Each robot reducer has three cranks that swing two discs in opposite phase; that makes 9,000 cranks a year. Heights are from the outer face of the lower bearing.

The bearings are tapered rollers with a 25 mm bore, at 0 to 17 and 58 to 75. A thrust washer of 1.5 mm lies inside each. Between the washers run two caged roller sets, one above the other, each with 19 mm of height and a 38 mm inner track. The tracks stand 2.2 mm off the axis, on opposite sides. Each takes peaks of about 20 kN when the arm speeds up, and 40 in an emergency stop.

A gear of 45 teeth, 14 mm wide, sits from 90.5 to 104.5. It brings 42 N m and a side force of 1 kN, and twice that in an emergency stop. It goes on last, and must have no play. All three cranks must stand in exact phase, however their gears are put on. A wheel turns at 110.5.

The rollers need hard tracks and the shaft a tough core, so the crank is forged from 16MnCr5, carburised and ground. Its eccentrics are the rollers' inner tracks, which saves separate rings. Inside their 0.8 mm chamfer they leave at least 19 − 0.8 − 2.2 − 12.5 = 3.5 mm beyond the 25 mm journals, a shoulder all round for the washers. Grinding cannot leave a sharp corner at this shoulder, and the washers' 25.2 mm bore has room for a radius of only 0.09 mm. So each journal has a relief groove against the shoulder, 1.2 mm wide and 0.4 mm deep, with a radius of 0.3 mm in its corner. The radius ends 0.1 mm below the journal's surface, clear of the washer, and the groove is narrower than the washer, so the bearing keeps its whole seat.

A spline of 15 teeth takes the gear with a light press fit. As 45 / 15 = 3, every position puts the gear's teeth in the same phase. The spline is kept out of the case, so that it holds its size, and a groove at each end takes a circlip.

Below the spline a neck of 16 mm, just under the spline's root, lets the hob run out. There 42 N m gives 52 MPa of shear, and 1 kN at 22.5 mm gives 56 MPa of bending; a radius of 2 mm eases the corner.

A 4 mm index hole in the lower end clocks eccentrics and spline to each other. At 108 mm the crank ends 2.5 mm under the wheel.

CAD program (build123d, mm):

```python
"""Crankshaft."""

from math import acos, cos, degrees, pi, radians, sin, tan
from build123d import *

LEAD_IN = 1  # at seats and spigots
EDGE = 0.5
PRESS = 0.02
PRESSURE_ANGLE = 20
TIP_CUT = 0.25  # off a gear's tips unless told otherwise; the spline's keep their full height
CRANK_TEETH = 45
THROW = 2.2
PIN_BAND = 38  # height of both eccentrics together
TAPER_BORE = 25
TAPER_W = 17
CAGE_BORE = 38
RACE_LEAD_IN = 0.8  # on eccentrics and disc bores, beyond the rollers' ends
WASHER_T = 1.52
JOURNAL_L = TAPER_W + WASHER_T
ECCENTRIC_W = PIN_BAND / 2
JOURNAL_D = TAPER_BORE + PRESS
RELIEF_W, RELIEF_DEPTH, RELIEF_R = 1.2, 0.4, 0.3  # grooves under the thrust washers, where the grinding wheel runs out
NECK_FROM, NECK_D, NECK_CORNER = 75, 16, 2  # the hob runs out here
SPLINE_MODULE, SPLINE_TEETH, SPLINE_SHIFT = 1.25, CRANK_TEETH // 3, 0.3
SPLINE_D = SPLINE_MODULE * (SPLINE_TEETH + 2 + 2 * SPLINE_SHIFT)
SPLINE_FROM, GEAR_SEAT, CRANK_L = 87.5, 90.5, 108
CRANK_GEAR_W = 14
CENTRE_HOLE_D = 5
INDEX_D, INDEX_R, INDEX_DEPTH = 4, 7, 5  # in the lower end: eccentrics and spline are both cut in time with this hole
GEAR_GROOVE_D = 21
GEAR_GROOVE_W = 1.3
DRILL_POINT = 140
ABOVE = (Align.CENTER, Align.CENTER, Align.MIN)


def polar(r, angle):
    return r * cos(radians(angle)), r * sin(radians(angle))


def evenly(count, start=0):
    return [start + 360 * k / count for k in range(count)]


def half_section(*corners):
    """Half a section through the axis. A corner is (r, z), (r, z, chamfer, size) or (r, z, fillet, radius)."""
    with BuildSketch() as section:
        Polygon(*[corner[:2] for corner in corners], align=None)
        for r, z, treat, size in (corner for corner in corners if len(corner) == 4):
            treat(section.vertices().sort_by_distance((r, z, 0))[0], size)
    return Plane.XZ * section.sketch


def ring_section(bore, outside, z0, z1, edge=0):
    broken = (chamfer, edge) if edge else ()
    return half_section((bore / 2, z0, *broken), (outside / 2, z0, *broken), (outside / 2, z1, *broken), (bore / 2, z1, *broken))


def blind_hole(d, depth, core=None, drill=None):
    """A blind hole that goes down from z = 0: countersink, full size to depth, core hole and drill point."""
    steps = [(core / 2, -depth), (core / 2, -drill)] if core else []
    tip = (drill or depth) + (core or d) / 2 / tan(radians(DRILL_POINT / 2))
    return revolve(half_section((0, 0), (d / 2 + EDGE, 0), (d / 2, -EDGE), (d / 2, -depth), *steps, (0, -tip)), Axis.Z, mode=Mode.PRIVATE)


def edge_ring(d, z, size, up=1):
    """What a chamfer takes off the end of a round of diameter d; up is -1 at a lower end."""
    return half_section((d / 2 - size, z), (d / 2 + size, z - 2 * up * size), (d / 2 + size, z))


def half_tooth(module, teeth, thinning, r, shift=0):
    """Half the angle that an involute tooth takes up at radius r."""
    pitch_r, alpha = module * teeth / 2, radians(PRESSURE_ANGLE)
    at_r = acos(min(pitch_r * cos(alpha) / r, 1))
    return degrees((module * (pi / 2 + 2 * shift * tan(alpha)) - thinning) / (2 * pitch_r) + tan(alpha) - alpha - tan(at_r) + at_r)


def gear_outline(module, teeth, thinning, shift=0, cut=TIP_CUT):
    """Involute teeth with round roots; one tooth lies on +x."""
    pitch_r = module * teeth / 2
    tip, root = pitch_r + (shift + 1) * module - cut, pitch_r + (shift - 1.25) * module
    form = max(pitch_r + (shift - 0.85) * module, pitch_r * cos(radians(PRESSURE_ANGLE)))
    flank = [(r, half_tooth(module, teeth, thinning, r, shift)) for r in (form, (form + tip) / 2, tip)]
    edges = []
    for a in evenly(teeth):
        rise, fall = [polar(r, a - half) for r, half in flank], [polar(r, a + half) for r, half in flank[::-1]]
        following = polar(form, a + 360 / teeth - flank[0][1])
        edges += [Edge.make_three_point_arc(*points) for points in
                  (rise, (rise[2], polar(tip, a), fall[0]), fall, (fall[2], polar(root, a + 180 / teeth), following))]
    return Face(Wire(edges))


eccentric = revolve(half_section((0, 0), (CAGE_BORE / 2, 0, chamfer, RACE_LEAD_IN), (CAGE_BORE / 2, ECCENTRIC_W), (0, ECCENTRIC_W)), Axis.Z)
relief = revolve(half_section((JOURNAL_D / 2 - RELIEF_DEPTH, -RELIEF_W), (JOURNAL_D / 2 + EDGE, -RELIEF_W), (JOURNAL_D / 2 + EDGE, 0),
                              (JOURNAL_D / 2 - RELIEF_DEPTH, 0, fillet, RELIEF_R)), Axis.Z)  # its shoulder is at z = 0
with BuildPart() as crank:
    revolve(half_section((0, 0), (JOURNAL_D / 2, 0, chamfer, LEAD_IN), (JOURNAL_D / 2, NECK_FROM, chamfer, LEAD_IN),
                         (NECK_D / 2, NECK_FROM, fillet, NECK_CORNER), (NECK_D / 2, SPLINE_FROM), (0, SPLINE_FROM)), Axis.Z)
    with Locations(Pos(0, THROW, JOURNAL_L), Pos(0, -THROW, JOURNAL_L + 2 * ECCENTRIC_W) * Rot(X=180)):
        add(eccentric)
    with Locations(Pos(0, 0, JOURNAL_L), Pos(0, 0, JOURNAL_L + 2 * ECCENTRIC_W) * Rot(X=180)):
        add(relief, mode=Mode.SUBTRACT)
    extrude(Pos(Z=SPLINE_FROM) * gear_outline(SPLINE_MODULE, SPLINE_TEETH, 0, SPLINE_SHIFT, cut=0), CRANK_L - SPLINE_FROM, dir=(0, 0, 1))
    for z in (GEAR_SEAT - GEAR_GROOVE_W, GEAR_SEAT + CRANK_GEAR_W):
        revolve(ring_section(GEAR_GROOVE_D, SPLINE_D + 1, z, z + GEAR_GROOVE_W), Axis.Z, mode=Mode.SUBTRACT)
    for end in (Location(), Location((0, 0, CRANK_L), (180, 0, 0))):  # 60 degree centres
        with Locations(end):
            Cone(CENTRE_HOLE_D / 2, 0, CENTRE_HOLE_D / 2 / tan(radians(30)), align=ABOVE, mode=Mode.SUBTRACT)
    with Locations(Location((0, INDEX_R, 0), (180, 0, 0))):
        add(blind_hole(INDEX_D, INDEX_DEPTH), mode=Mode.SUBTRACT)
    revolve(edge_ring(SPLINE_D, CRANK_L, EDGE), Axis.Z, mode=Mode.SUBTRACT)

result = crank.part
```
